The camera pod of a small quadcopter, 4 g in all, slides on under the battery box from behind and comes off without tools. This is its upper half. Datum: pod centre and the seam between its halves; y rearward.

- Box: underside 5.1 mm up. Its channel is 8.9 mm wide and shut in front at y = -14, which stops the pod, with sloped lugs reaching in to 3.65 mm off the middle, each 5 mm long, at y = -10 and 2.5. An opening 3.6 mm wide, from y = 9.2 to 12.2, can take a catch. The cell sticks out behind the box to y = 19.4, 7.1 mm up.
- Release: at most 5 N from a thumb. Hold 2.2 N in a hard landing.
- Lower half: 22.2 x 32.6 mm, 1.4 mm screws at (±7.6, ±12.3).
- Lens carrier: 1.6 mm pins at y = -13.5, 2.1 mm below the seam, lying in slots open at the top. Keep them in. Its flat top is 1.5 mm up when level, and must stop there. A foam pad, 8.4 x 3 mm and 1.5 mm thick, is glued under the roof at y = -13.5; the carrier squeezes it to 1.05 mm, and its friction holds the tilt.
- Soldered leads, 0.7 mm thick, lie on the video board, whose top is 2.55 mm below the seam. They cross its edges at x = ±9.5, three of them round y = 1.5 on the +x side and the aerial at y = 0 on the other, and need strain relief.

Everything the pod needs to hang on and let go is moulded into this one ABS piece, with 1.05 mm walls.

Two ribs on the roof carry dovetail lugs out to 4.25 mm, behind the channel's lugs at 3.65 mm. Lead-ins guide them home. Each lug stands over a window through which the tool forms it, so no slides are needed.

The catch is a tongue cut free in the roof, 2.8 mm wide and 2.35 mm thick, with a ledge at y = 12 that rises 0.6 mm into the opening. A tab behind the pod presses it down. About 3 N, 20 mm from the tongue's root, lowers the ledge by 0.6 mm. The stress is 60 N mm / 2.58 mm³ = 23 MPa. As the pod slides on, the box presses on the ledge itself, 13 mm from the root: 5.4 N x 13 mm = 70 N mm, or 27 MPa, where ABS bears about 40. The cell overhangs the tab and leaves a thumb only its last 1.2 mm, so draw the cell out first.

Inside, two fingers close the pin slots, and the edge of a notch in the front wall stops the carrier at level. Two ribs hold the leads down on the board, and four tabs locate the lower half.

The part in FreeCAD (millimetres):

```python
"""Pod top."""

import math
import FreeCAD as App
import Part
from FreeCAD import Vector

POD_WALL = 1.05
DRAFT, LEAST_DRAFT, SHUT_OFF = 1.0, 0.6, 3.0
WINDOW_MARGIN = 0.2  # a window is so much longer at each end than the lug that the mould forms through it
SIDES = (-1, 1)
CLEAR_D = 1.6
MOUNT_H = 1.5
MOUNT_REAR = 6.0
RAIL_ROOT, RAIL_TIP, RAIL_FRONT, RAIL_PLAY, RAIL_LAND, RAIL_ANGLE = 3.45, 4.45, -14.0, 0.2, 0.45, 30  # dovetail
DOVETAIL_Y, DOVETAIL_L, LEAD_IN = (-10.0, 2.5), 5.0, 30
CATCH_Y, CATCH_W, CATCH_L, CATCH_H, CATCH_HEEL = 12.0, 2.8, 1.8, 0.6, 1.1  # the pod's catch; y is that of its ledge
TONGUE_ROOT = -1.0
TONGUE_SLOT = 1.0
TONGUE_SPINE = 6.0
PRESS_TAB_W, PRESS_TAB_END = 3.6, 20.6  # about 3 N on it let the pod go
BOARD_T = 0.8
POD_W, POD_L, POD_R, POD_TOP, POD_BOTTOM, POD_EDGE = 22.2, 32.6, 2.6, 3.6, -5.4, 1.9
POD_SCREW_X, POD_SCREW_Y = 7.6, 12.3
POD_TAB_Y, POD_TAB_W, POD_TAB_H = 6.0, 1.2, 1.2
LEAD_NOTCH_Y = 1.5
LEAD_NOTCH_W = 4.4
AERIAL_NOTCH_W = 2.0
LEAD_WAYS = ((1, LEAD_NOTCH_Y, LEAD_NOTCH_W), (-1, 0, AERIAL_NOTCH_W))  # side, y, width
TAPE_T = 1.0
VIDEO_Z = POD_BOTTOM + POD_WALL + TAPE_T
LEAD_D, LEAD_GRIP_X = 0.7, 8.5
PIVOT_Y = -13.5
PIVOT_Z = -2.1
PIN_D = 1.6
BLOCK_W = 8.8
BLOCK_H = 7.2
BLOCK_PLAY = 0.2
LENS_NOTCH_W = BLOCK_W + 2 * BLOCK_PLAY
PIN_SPAN = LENS_NOTCH_W + 2 * POD_WALL
PIN_PLAY = 0.2
LENS_PAD_W = 8.4
LENS_PAD_L = 3.0
LENS_PAD_Y = 0.0


def tan(degrees):
    return math.tan(math.radians(degrees))


def outline(points):
    return Part.Face(Part.makePolygon(points + points[:1]))


def oblong(z, x0, x1, y0, y1, radius=0.0):
    """A wire at this height, with rounded corners if there is a radius."""
    if not radius:
        return Part.makePolygon([Vector(x0, y0, z), Vector(x1, y0, z), Vector(x1, y1, z), Vector(x0, y1, z), Vector(x0, y0, z)])
    corners = [(x1 - radius, y1 - radius), (x0 + radius, y1 - radius), (x0 + radius, y0 + radius), (x1 - radius, y0 + radius)]
    arcs = [Part.makeCircle(radius, Vector(x, y, z), Vector(0, 0, 1), 90 * i, 90 * i + 90) for i, (x, y) in enumerate(corners)]
    edges = []
    for arc, following in zip(arcs, arcs[1:] + arcs[:1]):
        edges += [arc, Part.makeLine(arc.valueAt(arc.LastParameter), following.valueAt(following.FirstParameter))]
    return Part.Wire(edges)


def block(z, height, x0, x1, y0, y1, radius=0.0, taper=0.0):
    """An oblong extruded up or down from z; with a taper it narrows on the way."""
    x0, x1 = sorted((x0, x1))
    if not taper:
        return Part.Face(oblong(z, x0, x1, y0, y1, radius)).extrude(Vector(0, 0, height))
    d = abs(height) * tan(taper)
    if radius:
        return Part.makeLoft([oblong(z, x0, x1, y0, y1, radius), oblong(z + height, x0 + d, x1 - d, y0 + d, y1 - d, radius - d)], True, True)
    top, bottom = (d, 0) if height > 0 else (0, d)
    wedge = Part.makeWedge(x0 + top, 0, y0 + top, y0 + bottom, x0 + bottom, x1 - top, abs(height), y1 - top, y1 - bottom, x1 - bottom)
    wedge.Placement = App.Placement(Vector(0, 0, max(z, z + height)), App.Rotation(Vector(1, 0, 0), -90))
    return wedge


def flank(x):
    """The point at this distance off the middle on the slope where the dovetail bears, and its height over the pod's top."""
    return x, RAIL_LAND + (x - RAIL_ROOT) * tan(RAIL_ANGLE)


def dovetails(z, points):
    """Four lugs, from distances off the middle and heights over the pod's top."""
    return [outline([Vector(side * x, y - DOVETAIL_L / 2, z + h) for x, h in points]).extrude(Vector(0, DOVETAIL_L, 0)) for side in SIDES for y in DOVETAIL_Y]


def dovetail_windows(z):
    """The mould reaches each dovetail lug through a window."""
    return [block(z, -POD_WALL, side * RAIL_ROOT, side * RAIL_TIP, y - DOVETAIL_L / 2 - WINDOW_MARGIN, y + DOVETAIL_L / 2 + WINDOW_MARGIN) for side in SIDES for y in DOVETAIL_Y]


def lead_ins(z, x, ends, way, across):
    """Wedges in plan that cut a lead-in at each of these ends: from x off the middle, so far across, and along y this way."""
    return [
        outline([Vector(side * x, y, z), Vector(side * (x + across), y, z), Vector(side * (x + across), y + way * abs(across) / tan(LEAD_IN), z)]).extrude(Vector(0, 0, MOUNT_H))
        for side in SIDES
        for y in ends
    ]


def pod_form(height, inset):
    """One half of the pod from its seam, or with an inset the room in it."""
    x, y, top = POD_W / 2 - inset, POD_L / 2 - inset, height - inset
    form = block(0, top, -x, x, -y, y, POD_R - inset, DRAFT)
    return form.makeFillet(POD_EDGE - inset, [e for e in form.Edges if e.CenterOfMass.z > top - 0.01])


def tongue_slot():
    """The tongue's way through the roof and out through the rear wall."""
    x = CATCH_W / 2 + TONGUE_SLOT
    roof = block(POD_TOP, -POD_WALL, -x, x, TONGUE_ROOT, CATCH_Y + 1)
    rear = block(POD_TOP, -POD_TOP, -x, x, CATCH_Y, PRESS_TAB_END + TONGUE_SLOT, taper=-SHUT_OFF)
    return roof.fuse(rear)


def lens_pad_seat():
    """The roof is flat as far forward as the pad"""
    return block(0, POD_TOP - POD_WALL, -LENS_PAD_W / 2 - 0.1, LENS_PAD_W / 2 + 0.1, PIVOT_Y + LENS_PAD_Y - LENS_PAD_L / 2, PIVOT_Y)


rail_top, tip, box = MOUNT_H - RAIL_PLAY, RAIL_TIP - RAIL_PLAY, POD_TOP + MOUNT_H
pod = pod_form(POD_TOP, 0).cut(pod_form(POD_TOP, POD_WALL))

# Two ribs with dovetail lugs over windows slide into the mount
ribs = [block(POD_TOP, rail_top, side * (RAIL_ROOT - POD_WALL), side * RAIL_ROOT, RAIL_FRONT, MOUNT_REAR) for side in SIDES]
lugs = dovetails(POD_TOP, [flank(RAIL_ROOT), flank(tip), (tip, rail_top), (RAIL_ROOT, rail_top)])
pod = pod.multiFuse(ribs + lugs).removeSplitter()
pod = pod.cut(dovetail_windows(POD_TOP))
pod = pod.cut(lead_ins(POD_TOP, RAIL_ROOT, [y - DOVETAIL_L / 2 for y in DOVETAIL_Y], 1, tip - RAIL_ROOT))
pod = pod.cut(lead_ins(POD_TOP, RAIL_ROOT - 0.55, [RAIL_FRONT], 1, 0.55))

# The catch, on a tongue cut free in the roof, springs into the box's floor; its heel bears under that floor, and a tab behind the pod presses it out
pod = pod.cut(tongue_slot())
tongue_z, tongue_h = POD_TOP - POD_WALL, POD_WALL + rail_top
tongue = [
    block(tongue_z, tongue_h, -CATCH_W / 2, CATCH_W / 2, TONGUE_ROOT - TONGUE_SPINE, POD_L / 2 + 1),
    block(tongue_z, tongue_h, -RAIL_ROOT + POD_WALL, RAIL_ROOT - POD_WALL, TONGUE_ROOT - POD_WALL, TONGUE_ROOT),
    block(tongue_z, tongue_h, -PRESS_TAB_W / 2, PRESS_TAB_W / 2, POD_L / 2 + 0.3, PRESS_TAB_END, 1.0),
]
front, heel = CATCH_Y - CATCH_L, CATCH_Y + CATCH_HEEL
catch = [(front, POD_TOP), (front, box - RAIL_PLAY), (CATCH_Y - 0.4, box + CATCH_H), (CATCH_Y, box + CATCH_H), (CATCH_Y, box), (heel, box), (heel, POD_TOP)]
tongue.append(outline([Vector(-CATCH_W / 2, y, z) for y, z in catch]).extrude(Vector(CATCH_W, 0, 0)))
pod = pod.multiFuse(tongue).removeSplitter()

# Two ribs hold the leads and the aerial down on the video board's edge, which spares their solder joints
grips = [
    block(
        VIDEO_Z + BOARD_T + LEAD_D - 0.1,
        POD_TOP - POD_WALL / 2 - VIDEO_Z - BOARD_T - LEAD_D,
        side * LEAD_GRIP_X,
        side * (LEAD_GRIP_X + POD_WALL),
        y - width / 2,
        y + width / 2,
        taper=-LEAST_DRAFT,
    )
    for side, y, width in LEAD_WAYS
]
pod = pod.multiFuse(grips).removeSplitter()
pod = pod.cut([Part.makeCylinder(CLEAR_D / 2, POD_TOP, Vector(i * POD_SCREW_X, j * POD_SCREW_Y, 0)) for i in SIDES for j in SIDES])

# Tabs locate the lower half, and two fingers keep the lens carrier's pins in their slots
wall = POD_W / 2 - POD_WALL
tabs, fingers = [], []
for side in SIDES:
    inner, outer = side * (wall - POD_TAB_W - 0.1), side * (wall - 0.1)
    for y in (-POD_TAB_Y, POD_TAB_Y):
        y0, y1 = y - POD_TAB_W / 2, y + POD_TAB_W / 2
        tabs.append(block(0, POD_TOP - POD_WALL + 0.1, inner, side * (wall + 0.3), y0, y1))
        tabs.append(block(0, -POD_TAB_H, inner, outer, y0, y1, taper=SHUT_OFF))
    fingers.append(
        block(
            POD_TOP - POD_WALL,
            PIVOT_Z + PIN_D / 2 + PIN_PLAY - POD_TOP + POD_WALL,
            side * LENS_NOTCH_W / 2,
            side * (PIN_SPAN / 2 + 0.2),
            PIVOT_Y - PIN_D / 2 + 0.1,
            PIVOT_Y + PIN_D / 2 - 0.1,
            taper=LEAST_DRAFT,
        )
    )
pod = pod.multiFuse(tabs + fingers).removeSplitter()
pod = pod.cut(block(0, PIVOT_Z + BLOCK_H / 2, -LENS_NOTCH_W / 2, LENS_NOTCH_W / 2, -POD_L / 2 - 1, -POD_L / 2 + POD_WALL + 0.2))
pod = pod.cut(lens_pad_seat())

result = pod.removeSplitter()
Part.show(result)
```
